This part locks the elbow of an arm prosthesis by entering a notched wheel. Datum: the elbow axis is Z; sizes in mm.
- Wheel: radius 17, from z −6 to 6; notches 1.9 wide and 2 deep. The notch in use lies at 101° from X. Locked torque 70 N m.
- Pivot: fixed 6 mm pin at (13.5, 19), between cheeks whose faces are at z ±8.5.
- Spring: 5 mm across, along Y at x 2, seated at y 21.8; presses with 12 N toward the wheel.
- Cord: 1.6 mm, knotted, pulls toward +Y near x −15. Pull at most 20 N.
- Lift: 15°, ended by a fixed stop at y 32.2, x −19 to −9.5.
- A 0.7 mm spring wire, rooted at (−11.8, −13.5), ends in a hook at (−11.8, 21.5) that points to +Z and stops at z −4.9. With it, one full pull must leave the lock open and the next must close it.
- 40 a year.

70 N m on a radius of about 16.4 mm is 4,300 N. The tooth is 1.82 mm thick and 12 mm wide, so it shears at 195 MPa; I mill the pawl from quenched and tempered 42CrMo4 and harden the tooth. The force's line passes only 0.3 mm from the pivot's centre, so friction on the tooth easily keeps it in.

The cord's knot sits in a 4 mm hole at x −15.8. That is a lever of 29.3 mm against the spring's 11.5, so the first pull is 4.7 N. A 5.4 mm pocket seats the spring.

For the alternate action, the face toward −Z is cut back 1.2 mm round a heart-shaped cam. The wire's hook runs round it, rests in its notch after one pull and leaves on the next. The pivot boss is 16.7 mm long, which leaves 0.15 mm to each cheek and keeps the tooth square to the wheel.

The part in FreeCAD (millimetres):

```python
"""Lock pawl."""

import FreeCAD as App
import Part
from FreeCAD import Vector
from math import asin, atan2, cos, degrees, dist, hypot, radians, sin, tan


def polar(r, angle, about=(0, 0)):
    return (about[0] + r * cos(radians(angle)), about[1] + r * sin(radians(angle)))


CHEEK_Z = (8.5, 14.5)
WHEEL_R = 17
WHEEL_W = 12
NOTCH_W = 1.9
NOTCH_DEPTH = 2
PAWL_PIVOT = (13.5, 19)
PAWL_TOOTH = 101
CORD_HOLE = (-15.8, 20.3)
LOCK_SPRING = (2, 21.8, 31.6)
HEART_TIP = (-11.1, 20.5)
HEART_NOTCH = (-13.7, 16)
HEART_FENCE = (-14.8, 14.8)


def heading(a, b):
    return degrees(atan2(b[1] - a[1], b[0] - a[0]))


def swung(point, angle):
    return polar(hypot(*point), heading((0, 0), point) + angle)


def tangents(circles):
    """The straight runs of a line led round circles (u, v, r); it turns left round a positive radius."""
    runs = []
    for a, b in zip(circles, circles[1:]):
        out = heading(a, b) - degrees(asin((b[2] - a[2]) / dist(a[:2], b[:2]))) - 90
        runs.append((polar(a[2], out, a), polar(b[2], out, b)))
    return runs


def lobed(*circles):
    """A face led anticlockwise round circles (u, v, r) and points (u, v)."""
    circles = [(*c, 0)[:3] for c in circles]
    runs = tangents(circles + circles[:1])
    edges = []
    for (a, b), (c, _), (u, v, r) in zip(runs, runs[1:] + runs[:1], circles[1:] + circles[:1]):
        edges.append(Part.makeLine(Vector(*a, 0), Vector(*b, 0)))
        if dist(b, c) > 1e-6:
            start = heading((u, v), b)
            sweep = (heading((u, v), c) - start) % 360
            middle = polar(r, start + sweep / 2, (u, v))
            edges.append(Part.Arc(Vector(*b, 0), Vector(*middle, 0), Vector(*c, 0)).toShape())
    return Part.Face(Part.Wire(edges))


def cornered(*points):
    """A polygon face through (u, v), with a radius where a third number gives one."""
    corners = []
    for before, point, after in zip(points[-1:] + points[:-1], points, points[1:] + points[:1]):
        p = Vector(*point[:2], 0)
        if len(point) == 2:
            corners.append((p, p, p))
            continue
        radius = point[2]
        back_dir = (Vector(*before[:2], 0) - p).normalize()
        next_dir = (Vector(*after[:2], 0) - p).normalize()
        half_angle = back_dir.getAngle(next_dir) / 2
        setback = radius / tan(half_angle)
        inward = (back_dir + next_dir).normalize()
        middle = p + inward * (radius / sin(half_angle) - radius)
        corners.append((p + back_dir * setback, middle, p + next_dir * setback))
    edges = []
    for (start, middle, end), following in zip(corners, corners[1:] + corners[:1]):
        if start.distanceToPoint(end) > 1e-6:
            edges.append(Part.Arc(start, middle, end).toShape())
        edges.append(Part.makeLine(end, following[0]))
    return Part.Face(Part.Wire(edges))


def both_sides(*points):
    """An outline's half on +v, followed by its mirror image."""
    return [*points, *((p[0], -p[1], *p[2:]) for p in reversed(points) if p[1])]


def prism(face, start, end):
    return face.translated(Vector(0, 0, start)).extrude(Vector(0, 0, end - start))


def heart_cam(start, end):
    """One pull leads the hook round the arch and over the fence into the notch; the next lets it spring out and home."""
    cam = prism(lobed((*HEART_TIP, 0.3), (*HEART_FENCE, 2.6), (-17.4, 14.5), (-12.5, 15.5), (-11.8, 16.4)), start, end)
    cam = cam.cut(prism(lobed((*HEART_FENCE, 1.9), (*HEART_NOTCH, 0.8)), start, end))
    return cam.fuse(prism(lobed((*HEART_FENCE, 0.3), (-14.4, 12.9, 0.4)), start, end))


half, back, flank = WHEEL_W / 2, 24.3, NOTCH_W / 2 - 0.04
tooth = [(*swung(p[:2], PAWL_TOOTH), p[2]) for p in both_sides((WHEEL_R + 1.1, flank, 1.27), (WHEEL_R - NOTCH_DEPTH + 0.02, flank, 0.75))]

pawl = prism(cornered((PAWL_PIVOT[0], 15), (PAWL_PIVOT[0], back), (-19, back, 1.5), (-19, 12.3, 1.5), (-12.5, 12.3, 1), (-8.5, 17, 1.6), *tooth, (3, 18.2, 9), (10, 15, 2)), -half, half)
boss_z = CHEEK_Z[0] - 0.15
pawl = pawl.fuse(Part.makeCylinder(back - PAWL_PIVOT[1], 2 * boss_z, Vector(*PAWL_PIVOT, -boss_z))).removeSplitter()
pawl = pawl.cut(Part.makeBox(13, 15, 1.2, Vector(-20, 10, -half)))
pawl = pawl.fuse(heart_cam(-half, 1.2 - half)).removeSplitter()
pawl = pawl.cut(Part.makeCylinder(6.03 / 2, 120, Vector(*PAWL_PIVOT, -60)))
pawl = pawl.cut(Part.makeCylinder(4 / 2, 62.2, Vector(*CORD_HOLE, -2.2)))  # for the cord's knot
pawl = pawl.cut(Part.makeCylinder(2 / 2, 30 - CORD_HOLE[1], Vector(*CORD_HOLE, 0), Vector(0, 1, 0)))
pawl = pawl.cut(Part.makeCylinder(5.4 / 2, 30 - LOCK_SPRING[1], Vector(*LOCK_SPRING[:2], 0), Vector(0, 1, 0)))

result = pawl.removeSplitter()
Part.show(result)
```
